When a rover's solar panel lies level, its free side comes down on two of these. Each stands on a 25.4 mm wide aluminium rail with a 1.5 mm wall. Two 4.2 mm tapping screws with 8 mm heads hold it, in 3.3 mm pilot holes 38 mm apart on the centre line of the rail's top. The underside of a panel channel, 29 mm wide along the rail, has to stop exactly 50.3 mm above the rail's top; the channel comes from inboard and ends over the rail's centre line. The panel's weight and its closing ram press with about 20 N, and a kerb drop raises this to about 80 N. Four are needed a year.

This is a post of the right height. It sees almost nothing but pressure: the channel covers about 24 × 12 mm of its top, so 80 N is about 0.3 MPa. PETG takes that easily and does not scratch the aluminium.

The post is 24 mm long and 25.4 mm wide, the rail's own width, and 50.3 mm high. It stands on a foot 52 mm long and 5 mm thick. The two holes are 4.5 mm, set 19 mm to each side of the middle. That leaves 3 mm between each screw's 8 mm head and the post, and lets a key reach the screw from above.

It is printed upright, so the load presses the layers together, and nothing overhangs.

The model, in build123d:

```python
"""Panel rest. Carries the panel's far side when it lies level"""

from collections import namedtuple
from build123d import *

TUBE = 25.4
HALF = TUBE / 2
CHANNEL_HIGH = 31
CLEAR = {3: 3.4, 4: 4.5, 5: 5.3, 6: 6.6, 8: 8.4, 10: 10.2, 12: 12.2}  # hole for each bolt
SIDES = (-1, 1)
DECK_Z = 387
DECK_TOP = DECK_Z + HALF
PANEL_Z = 493.7
CARRIER_HIGH = 12.7
CARRIER_Z = PANEL_Z - CARRIER_HIGH
FOOT_T = 5
REST_LONG, REST_SCREW = 24, 19
FROM_ZERO = (Align.CENTER, Align.CENTER, Align.MIN)
UP = (0, 0, 1)
FAR = (0, 1, 0)
REAR = (1, 0, 0)
Drilled = namedtuple("Drilled", "at way d depth tapped", defaults=[False])


def facing(at, way, spin=0):
    """A place whose z axis points along way."""
    across = REAR if abs(Vector(way).normalized().X) < 0.9 else FAR
    return Plane(at, x_dir=across, z_dir=way).location * Rot(0, 0, spin)


def drill(holes):
    """Cuts a list of holes into the part being built."""
    for d, depth in sorted({(h.d, h.depth) for h in holes}):
        with Locations(*[facing(h.at, h.way) for h in holes if (h.d, h.depth) == (d, depth)]):
            Cylinder(d / 2, depth, align=FROM_ZERO, mode=Mode.SUBTRACT)


def both(*xs):
    return [i * x for x in xs for i in SIDES]


with BuildPart() as part:
    with BuildSketch():
        RectangleRounded(2 * REST_SCREW + 14, TUBE, 5)
    extrude(amount=FOOT_T)
    with BuildSketch():
        RectangleRounded(REST_LONG, TUBE, 3)
    extrude(amount=CARRIER_Z - CHANNEL_HIGH - DECK_TOP)
    drill([Drilled((x, 0, 0), UP, CLEAR[4], FOOT_T) for x in both(REST_SCREW)])

result = part.part
```
